Each of two small pinion shafts in a robot's wrist runs in a pair of tapered roller bearings 32004, 20 x 42 x 15 mm. Something must keep their inner rings apart.

- Shaft: 20 mm. Housing bore around the part: 37 mm.
- The outer rings rest on the two ends of a fixed land, which leaves 30 mm nominal between the inner rings' faces.
- A screw at the shaft's end clamps both inner rings toward each other with about 10 kN.
- That distance sets the preload, so the fitter must be able to adjust it in steps of hundredths. Shim rings of 20 x 28 mm are in stock.
- Runs in oil.
- 800 a year.

A solid spacer with shims beats one ground to length for each wrist: the fitter measures, adds rings and is done. So I make it 29.5 mm long in all and leave 0.5 mm for the shim stack. A thicker stack holds the inner rings further apart and lowers the preload.

The outside is 25 mm, which stays 6 mm clear of the housing and keeps clear of the bearings' cages. These stand out beside the small ends of the inner rings, where bearing catalogues allow 25 mm at most: a 26 mm spacer would be 1 mm over that, and the shims are 3 mm over. So the spacer is two equal rings, each 14.75 mm long, with the shims between them, out of the cages' reach. The price is a second ring on each shaft, 1600 a year in all, with two more faces to keep parallel. The bore is 20.2 mm, which slides over the shaft without steering the inner rings. With 0.5 mm chamfers on the edges, the end faces carry 10 kN at about 100 MPa. C45 takes that without hardening and without settling, which would loosen the preload.

Both rings are turned from bar. The two end faces of each must be parallel, since an error there would tilt the bearings' inner rings; everything else is easy.

The model of one ring, in build123d:

```python
"""Cone spacer."""

from typing import NamedTuple
from build123d import *

LEAD_IN = 0.5  # chamfer on seats and shaft ends
SHIM = 0.5  # a stack of shim rings, chosen at assembly to set preload or backlash


class Turned(NamedTuple):
    """Steps (diameter, length) from z = 0 up, outside and inside; a third number ends a cone."""
    outside: tuple
    inside: tuple = ()

    @property
    def length(self):
        return sum(step[1] for step in self.outside)


CONE_SPACER = Turned(((25, (30 - SHIM) / 2),), ((20.2, (30 - SHIM) / 2),))  # one of two equal rings; with the shims between them they set the preload of a pinion's bearings


def outline(corners, inset=0):
    """A sketch through corners (u, v) or (u, v, radius)."""
    with BuildSketch() as sketch:
        Polygon(*[c[:2] for c in corners], align=None)
        for c in corners:
            if len(c) > 2 and c[2]:
                fillet(sketch.vertices().sort_by_distance((*c[:2], 0))[0], c[2])
        if inset:
            offset(amount=-inset, kind=Kind.INTERSECTION)
    return sketch.sketch


def revolved(corners):
    return Solid.revolve((Plane.XZ * outline(corners)).face(), 360, Axis.Z)


def spun(corners, *places, mode=Mode.ADD):
    """Revolves corners (radius, z) about the z of each place."""
    add([place * revolved(corners) for place in places or [Location()]], mode=mode)


def stations(steps, start=0):
    """The corners (radius, z) along a row of turned steps."""
    corners = []
    for d, length, *cone in steps:
        corners += [c for c in ((d / 2, start), ((cone or [d])[0] / 2, start + length)) if c not in corners]
        start += length
    return corners


def profile(sizes, start=0):
    """The half section of a turned piece, with a lead-in on each square outside edge."""
    bore = sum(step[1] for step in sizes.inside)
    inside = (*sizes.inside, (0, sizes.length - bore)) if bore < sizes.length else sizes.inside
    corners = [Vector(c) for c in stations(sizes.outside, start) + stations(inside, start)[::-1]]
    section = []
    for before, corner, after in zip(corners[-1:] + corners, corners, corners[1:] + corners[:1]):
        come, go = corner - before, after - corner
        square = corner.X > 0 and come.normalized().cross(go.normalized()).Z > 0.99 and min(come.length, go.length) > 2 * LEAD_IN
        section += [corner - come.normalized() * LEAD_IN, corner + go.normalized() * LEAD_IN] if square else [corner]
    return [(c.X, c.Y) for k, c in enumerate(section) if c.X or section[k - 1].X or section[(k + 1) % len(section)].X]


def turn(sizes, start=0):
    spun(profile(sizes, start))


with BuildPart() as spacer:
    turn(CONE_SPACER)

result = spacer.part
```
